This piece closes the left end of a robot's watertight body, a bent 3 mm sheet whose outside runs through (y, z) = (-138, 177), (-138, 50), (215, 50), (292, 118), (292, 152) and (267, 177) mm, with 7 mm outer bends. Two bars, 36 × 15 mm, pass through it at (-85, 144) and (60, 144) and carry the track. A 40 mm bearing barrel with four M5 on a 52 mm circle comes through at (255, 135) and brings 1,030 N. A motor hangs on three M5 screws at (131, 149), (131, 121) and (212, 135), which must shift 2 mm fore and aft to tighten a chain pulling 592 N. One M6 screw passes at (-26, 88.5). Twenty a year.

Barrel, bars and motor all need holes in exact relation, so a flat sheet cut in one laser run suits best: no second clamping shifts one hole against another. I use 3 mm 5052, the same gauge as the bent sheet it joins, because it welds well and keeps a fair strength beside the seam.

The outline copies the bent sheet's outside, including the 7 mm corners, so the weld follows one flush edge all round.

The bars' windows are 0.2 mm larger on each side, and the bars are welded in. They carry the track's load across the body instead of leaving it to the thin sheet. The barrel's hole is 40.6 mm. For the chain, three level slots 5.5 mm wide let the screws move 4 mm in all. The long edges are broken with a chamfer mill before coating, as hands meet them.

CAD program (OpenSCAD, mm):

```openscad
// Left tub side, lying flat: the part's x is the body's y, its y is the body's z, and its outer face is at z = 3.

$fn = 96;

MIDDLE = [-26, 88.5];
DRIVE = [255, 135];
RAIL_Z = 144;
TUB_T = 3;
TUB_BEND = 4;
TUB_FRONT = -138;
TUB_FLOOR = 50;
TUB_TOP = 177;
TUB_LINE = [[TUB_FRONT, TUB_TOP], [TUB_FRONT, TUB_FLOOR], [215, TUB_FLOOR], [292, 118], [292, 152], [267, TUB_TOP]];
CROSS_Y = [-85, 60];
CROSS_W = 36;
CROSS_H = 15;
HOUSING_D = 40;
HOUSING_PCD = 52;
CHAIN_PITCH = 6.35;
CHAIN_TEETH = 25;
CHAIN_LINKS = 52;
POSTS = [[-38, 14], [-38, -14], [43, 0]];  // along and across the chain, from the motor's axis
POST_SLOT = 4;
CLEAR_5 = 5.5;  // clearance holes
CLEAR_6 = 6.6;

chain_centres = (CHAIN_LINKS - CHAIN_TEETH) * CHAIN_PITCH / 2;
motor = DRIVE - [chain_centres, 0];

// The tub's outline: bent corners are round, the two at the top stay sharp.
module outline() {
    r = TUB_BEND + TUB_T;
    hull() {
        offset(r = r) offset(delta = -r) polygon(TUB_LINE);
        polygon([TUB_LINE[0], MIDDLE, TUB_LINE[5]]);
    }
}

module slot(length, d) {
    hull()
        for (x = [-length / 2, length / 2])
            translate([x, 0]) circle(d = d);
}

linear_extrude(TUB_T)
difference() {
    outline();
    translate(DRIVE) {
        circle(d = HOUSING_D + 0.6);
        for (a = [45 : 90 : 315])
            rotate(a) translate([HOUSING_PCD / 2, 0]) circle(d = CLEAR_5);
    }
    translate(MIDDLE) circle(d = CLEAR_6);
    for (y = CROSS_Y)
        translate([y, RAIL_Z]) square([CROSS_W + 0.4, CROSS_H + 0.4], center = true);
    for (p = POSTS)  // slots that tension the chain
        translate(motor + p) slot(POST_SLOT, CLEAR_5);
}
```
